An actuator slides a lifter's inner boom in and out, and a pair of these parts ties its rod to the boom's underside. Use the rod's pin axis as datum. The pin is 16 mm, and the rod's eye is 24 mm wide between the pair. The boom's underside is 54 mm above the axis, and its front end 152 mm ahead. With the boom drawn in, the outer boom's mouth covers everything up to 59 mm ahead of the axis, and its screw heads hang down to 34.7 mm above it. The rod pushes and pulls with 12 kN, shared by the pair, and 14.4 kN at its peak. Used indoors. Each machine takes two, so 300 a year.

The pin has to slip beneath the outer boom's mouth, so the part can't rise straight from pin to boom. It is an L: a low arm carries the pin, and a neck further forward reaches up to the weld. Each is laser-cut from 8 mm S355 with its pin hole at 15 mm, and the pair is reamed in line to the 16 mm drawn after welding.

The arm is 52 mm high, and its top is 28 mm above the pin's axis, 6.7 mm under the screw heads. The neck starts 77 mm ahead of the axis, which clears the mouth by 18 mm when the boom is in.

The weld edge is 65 mm long. The peak force acts 54 mm below it: 14,400 × 54 = 778 N m on the pair. Two plates of 8 × 65 mm have 11,270 mm³ of section modulus, so the neck sees 69 MPa. At the pin hole, 36 × 8 mm of steel is left in each plate, which gives 25 MPa.

The model, in FreeCAD:

```python
"""Rod fork, with its pin hole at the reamed size. X runs forward along the boom, Y up and Z through the plate.
The origin is the boom's pivot with the inner boom run out, so the rod's pin axis is at TELESCOPE_PIN, 1448 mm ahead and 68 mm up."""

from math import sin, tan
import FreeCAD as App
import Part
from FreeCAD import Vector

EYE_D = 16
BOOM_V = 162
INNER = 80
INNER_NOSE = 1600
TELESCOPE_PIN = (1448, 68)
FORK_T = 8


def cornered(corners):
    """A face through corners (x, y) or (x, y, radius)."""
    points, runs = [Vector(c[0], c[1], 0) for c in corners], []
    for k, (corner, p) in enumerate(zip(corners, points)):
        a, b = (points[k - 1] - p).normalize(), (points[(k + 1) % len(points)] - p).normalize()
        r, half = corner[2] if len(corner) > 2 else 0, a.getAngle(b) / 2
        runs.append((p + a * (r / tan(half)), p + (a + b).normalize() * (r / sin(half) - r), p + b * (r / tan(half))) if r else (p,))
    return joined(runs)


def joined(runs):
    """A face from points and three-point arcs, with straight lines between them."""
    edges = []
    for run, after in zip(runs, runs[1:] + runs[:1]):
        if len(run) == 3:
            edges.append(Part.Arc(*run).toShape())
        if (run[-1] - after[0]).Length > 1e-5:
            edges.append(Part.LineSegment(run[-1], after[0]).toShape())
    return Part.Face(Part.Wire(edges))


(u, v), top = TELESCOPE_PIN, BOOM_V - INNER / 2
fork = cornered([(u - 22, v - 24, 14), (INNER_NOSE - 10, v - 24, 12), (INNER_NOSE - 10, top), (INNER_NOSE - 75, top), (INNER_NOSE - 75, v + 28, 8), (u - 22, v + 28, 14)]).extrude(Vector(0, 0, FORK_T))
fork = fork.cut(Part.makeCylinder(EYE_D / 2, FORK_T, Vector(u, v, 0)))

result = fork
Part.show(result)
```
